It holds a helicopter blade and lets it change pitch on a fixed spindle. Distances are from the mast axis, outward.

A ring nut, M25 × 1, closes the inner end; its flange reaches 60.5 mm and its thread 69.5. There it presses on a thrust bearing, 23.8 mm across, to 73.1; the spindle's 23 mm collar follows, to 76.1. A needle bearing, 14 × 12 mm, sits at 83 to 95 mm, and the spindle ends at 94.5. The blade's root is 14 mm thick and 30 mm wide, begins at 100 mm, and turns on an 8 mm bolt at 115 mm, whose shoulder is 25 mm long. An 8 mm wide control arm is fixed by M4 × 12 screws at 84 and 93 mm, its face 12 mm from the pitch axis, its base 7.5 mm thick.

The blade pulls 4.15 kN and bends with 49 N m, reversed each turn. Grease must be refillable. 360 a year.

The bearings want one true bore and the blade wants a fork, so I turn the grip from 28 mm 7075 bar, bore it from the inner end and mill the fork last. Since everything enters from the inside behind the nut, the outer end stays solid.

The bores step from the M25 thread to 24 mm, then to 13.97 mm for the needle cup. The thinnest ring, under the thread, has 125 mm² and sees 33 MPa from the pull.

The fork's slot is 14.1 mm, which the bolt draws shut on the root. Flats leave it 26 mm thick, 1 mm over the bolt's shoulder, so the nut can clamp it. Beside the bolt the cheeks keep about 129 mm²: 32 MPa from the pull, with the bending on top.

The control arm sits in a groove 2 mm deep and 8.04 mm wide, whose walls take its moment, not the screws. An M3 hole between the bearings is for grease.

The part in FreeCAD (millimetres):

```python
"""Blade grip. z = 0 is its inner end, 60.5 mm from the mast axis."""

import FreeCAD as App
import Part
from FreeCAD import Vector

X, Y, Z = Vector(1, 0, 0), Vector(0, 1, 0), Vector(0, 0, 1)
SIDES = (-1, 1)  # upper, lower
CUP_PRESS = 0.03  # on the diameter: interference of a drawn cup in aluminium
BLADE_BOLT = 115
GRIP_FROM, GRIP_TO, GRIP_D, GRIP_FLAT, GRIP_SLOT, ROOT_T = 58, 130, 28, 12, 97, 14
GRIP_BEARING = (10, 14, 12)
GRIP_THREAD = (25, 1)
NUT_FLANGE = 2.5
GRIP_SHOULDER = 69.5
GRIP_STEP = 77
GRIP_FLOOR = 95
GREASE_SCREW = 81
BLADE_PIN, CHEEK, FORK_PLAY = (8, 25), 13, 0.1  # the blade bolt's plain shoulder; half the fork over its flats; the play that the bolt takes up
ARM_SCREWS = (84, 93)
ARM_T = 8
ARM_PAD = (80, 7.5)


def turned(profile):
    """A solid of revolution about z from corners (r, z)."""
    points = [Vector(r, 0, z) for r, z in profile]
    face = Part.Face(Part.makePolygon(points + points[:1]))
    return face.revolve(Vector(0, 0, 0), Z, 360)


def hole(shape, at, way, d, depth):
    return shape.cut(Part.makeCylinder(d / 2, depth, Vector(*at), way)).removeSplitter()


def block(xs, ys, zs):
    size = [abs(b - a) for a, b in (xs, ys, zs)]
    return Part.makeBox(*size, Vector(min(xs), min(ys), min(zs)))


NUT_L, GRIP_MOUTH = GRIP_SHOULDER - GRIP_FROM, GRIP_FROM + NUT_FLANGE
GRIP_L, GRIP_TAP = GRIP_TO - GRIP_MOUTH, NUT_L - NUT_FLANGE + 1.5
GRIP_BORES = [(GRIP_THREAD[0] - GRIP_THREAD[1], GRIP_STEP - GRIP_MOUTH), (GRIP_BEARING[1] - CUP_PRESS, GRIP_FLOOR - GRIP_MOUTH)]  # each with its depth


def grip_profile():
    """The barrel as turned, before its mouth is tapped."""
    (mouth_d, step), (seat_d, floor) = GRIP_BORES
    return [
        (GRIP_D / 2, 0),
        (GRIP_D / 2, GRIP_L - 1),
        (GRIP_D / 2 - 1, GRIP_L),
        (0, GRIP_L),
        (0, floor),
        (seat_d / 2, floor),
        (seat_d / 2, step),
        (mouth_d / 2, step),
        (mouth_d / 2, 0),
    ]


FORK_HALF = (ROOT_T + FORK_PLAY) / 2


def arm_seat():
    half = ARM_T / 2 + 0.02
    seat = block((-half, half), (-GRIP_FLAT - GRIP_D, -GRIP_FLAT), (ARM_PAD[0] - 2.2 - GRIP_MOUTH, GRIP_SLOT + 4 - GRIP_MOUTH))  # its walls carry the arm's moment
    corners = [e for e in seat.Edges if e.BoundBox.YLength > GRIP_D / 2]
    return seat.makeFillet(2.1, corners)


def make_blade_grip():  # z runs outward, x along the blade bolt and down
    grip = turned(grip_profile())
    grip = hole(grip, (0, 0, 0), Z, GRIP_THREAD[0], GRIP_TAP)
    grip = grip.cut(block((-FORK_HALF, FORK_HALF), (-GRIP_D, GRIP_D), (GRIP_SLOT - GRIP_MOUTH, GRIP_L))).removeSplitter()
    grip = grip.cut(arm_seat()).removeSplitter()
    for side in SIDES:
        grip = grip.cut(block((side * CHEEK, side * GRIP_D), (-GRIP_D, GRIP_D), (BLADE_BOLT - GRIP_MOUTH - 8, GRIP_L))).removeSplitter()
    grip = hole(grip, (-GRIP_D, 0, BLADE_BOLT - GRIP_MOUTH), X, BLADE_PIN[0], 2 * GRIP_D)
    grip = hole(grip, (0, 0, GREASE_SCREW - GRIP_MOUTH), -X, 3, GRIP_D)
    for r in ARM_SCREWS:
        grip = hole(grip, (0, 0, r - GRIP_MOUTH), -Y, 4, GRIP_D)
    return grip


result = make_blade_grip()
Part.show(result)
```
